- Lies between a transformer's lower yoke and one of the two steel feet that carry it, and insulates one from the other. The core may be earthed at one point only.
- Datum: the middle of the foot's upper face, which is 60 mm wide and runs across the yoke.
- The yoke's underside is stepped. The lowest step is 170 mm deep and bears on the pad; higher steps reach out to 234 mm.
- Two steel clamps stand on the same foot, with their faces 237 mm apart. A pressboard liner 1.5 mm thick covers each face down to the foot, which leaves 234 mm between the liners.
- Load: half of a core of about 720 kg; the coils stand on the clamps.
- Voltage: 11.55 V at most.
- Oven drying, then hot mineral oil for life.
- 600 a year.

Weight and a few volts are all this pad has to bear, so it is a plain rectangle of pressboard, die-cut to 60 × 230 × 4 mm. The material stands the drying oven and works in oil.

The width is that of the foot, so the whole face carries. Half the core's weight is 360 kg × 9.81 = 3.5 kN. On the 60 × 170 mm under the lowest step that is 0.35 MPa, a light load for pressboard.

In length the pad runs 30 mm beyond that step at each end. It thus lies under the higher steps as well, and no strip edge can reach the foot. Between the clamps' liners it has 2 mm of play at each end: it is 230 mm long in a gap of 234 mm. At the core's full 234 mm it would have none, and a pad cut slightly long would need trimming, or would hold the clamps off the yoke. The highest step overhangs the pad by 2 mm at each end, but 29 mm above the foot.

The 4 mm thickness also keeps iron and foot apart along the pad's long edges, where it ends flush with the foot.

CAD program (CadQuery, mm):

```python
"""Foot pad."""

import cadquery as cq

BASE_H = 60
PACKETS = ((150, 170), (130, 210), (100, 234))  # strip width, and the stack out to that packet
STACK = PACKETS[-1][1]
PAD_T = 4
PAD_PLAY = 2  # at each end, to the clamps' liners

result = cq.Workplane("XY").rect(BASE_H, STACK - 2 * PAD_PLAY).extrude(PAD_T)
```
